Side cover of a benchtop instrument, taken off for service. Heights are from the bench, lengths back from the rear face of the front wall, widths from the cabinet's middle plane.

- Front wall: edge at 170. Two studs, 4 across and 6.5 long, point rearwards at width 162, heights 60 and 380.
- Rear wall: outer face at 599. M4 nuts at width 151, heights 48 and 395.
- The top cover's lower edge is at height 421. The outer face may lie at most 175 from the middle.
- A fan's air leaves here: at least 3,500 mm² open, within 80 × 160 mm centred at length 133, height 110. No opening wider than 3 mm.
- The panel must be earthed, and come off with two screws removed from behind.
- Indoor use, wiped with water and isopropanol. 500 a year.

A large, light cover with many equal slots suits 1 mm steel, laser-cut, bent and powder coated.

The panel is 600 × 411 mm with flanges on four sides, which stiffen the thin sheet. The front flange is 22 mm deep and has two 4.8 mm holes that slip over the studs. The panel goes on about 7 mm too far back, clears the 6.5 mm studs and slides forward.

The rear flange then closes on the outside of the rear wall. It is 30 mm deep, to reach the nuts 24 mm in from the outer face, and its 4.5 mm holes take the M4 screws. This flange is masked from paint, so the screws earth the panel.

The vents are two columns of 30 slots, 31 × 2.2 mm. They open about 4,030 mm² in a field of 67 × 144 mm.

CAD program (CadQuery, mm):

```python
"""Right panel. x points to the front, y up and z into the cabinet, from the outer face.

The origin is 300 behind the front wall's rear face, 211.5 above the bench and 175 from the middle plane.
"""

import cadquery as cq

DEPTH, WIDTH = 600, 350
SKIN = 1
SHEET = 1.5
FRONT = DEPTH / 2 + SHEET
PANEL_LOW, PANEL_HIGH = 6, 417
VENT_L, VENT_W, VENT_PITCH, VENT_COLUMNS, VENT_ROWS = 31, 2.2, 4.9, 36, 30
VENT_X = 167
LOW_VENT_Z = 110  # on the right panel
PANEL_MID = (PANEL_LOW + PANEL_HIGH) / 2
# (y, z) in the product
HOOK_STUDS = [(162, 60), (162, 380)]
COVER_SCREWS = [(151, 48), (151, 395)]


def within(spots):
    """Spots of the product, as (y, z) of the panel."""
    return [(z - PANEL_MID, WIDTH / 2 - y) for y, z in spots]


def folded(high, t, width):
    """A strip along x, bent up to a flange with its outside at y = 0."""
    return (
        cq.Workplane("YZ")
        .moveTo(-3 * t, 0)
        .lineTo(-2 * t, 0)
        .tangentArcPoint((0, 2 * t), relative=False)
        .lineTo(0, high)
        .lineTo(-t, high)
        .lineTo(-t, 2 * t)
        .tangentArcPoint((-2 * t, t), relative=False)
        .lineTo(-3 * t, t)
        .close()
        .extrude(width / 2, both=True)
    )


def tray(w, h, t, walls):
    """A sheet pan on z = 0. walls: flange heights at +x, +y, -x, -y."""
    flat_w, flat_h = w - 6 * t, h - 6 * t
    pan = cq.Workplane("XY").rect(flat_w, flat_h).extrude(t)
    edges = ((w / 2, 0), (0, h / 2), (-w / 2, 0), (0, -h / 2))
    for k, (high, (x, y)) in enumerate(zip(walls, edges)):
        flange = folded(high, t, flat_w if k % 2 else flat_h)
        pan = pan.union(flange.rotate((0, 0, 0), (0, 0, 1), 90 * k - 90).translate((x, y, 0)))
    return pan


walls = (22, 12, 30, 22)

vents = (
    cq.Workplane("XY", origin=(VENT_X, LOW_VENT_Z - PANEL_MID, 0))
    .rarray(VENT_COLUMNS, VENT_PITCH, 2, VENT_ROWS)
    .slot2D(VENT_L, VENT_W)
    .extrude(2 * SKIN, both=True)
)
screw_holes = (
    cq.Workplane("YZ", origin=(-DEPTH / 2, 0, 0))
    .pushPoints(within(COVER_SCREWS))
    .circle(4.5 / 2)
    .extrude(6)
)
stud_holes = (
    cq.Workplane("YZ", origin=(FRONT, 0, 0))
    .pushPoints(within(HOOK_STUDS))
    .circle(4.8 / 2)
    .extrude(-8)
)

result = (
    tray(DEPTH, PANEL_HIGH - PANEL_LOW, SKIN, walls)
    .cut(vents)
    .cut(screw_holes)
    .cut(stud_holes)
)
```
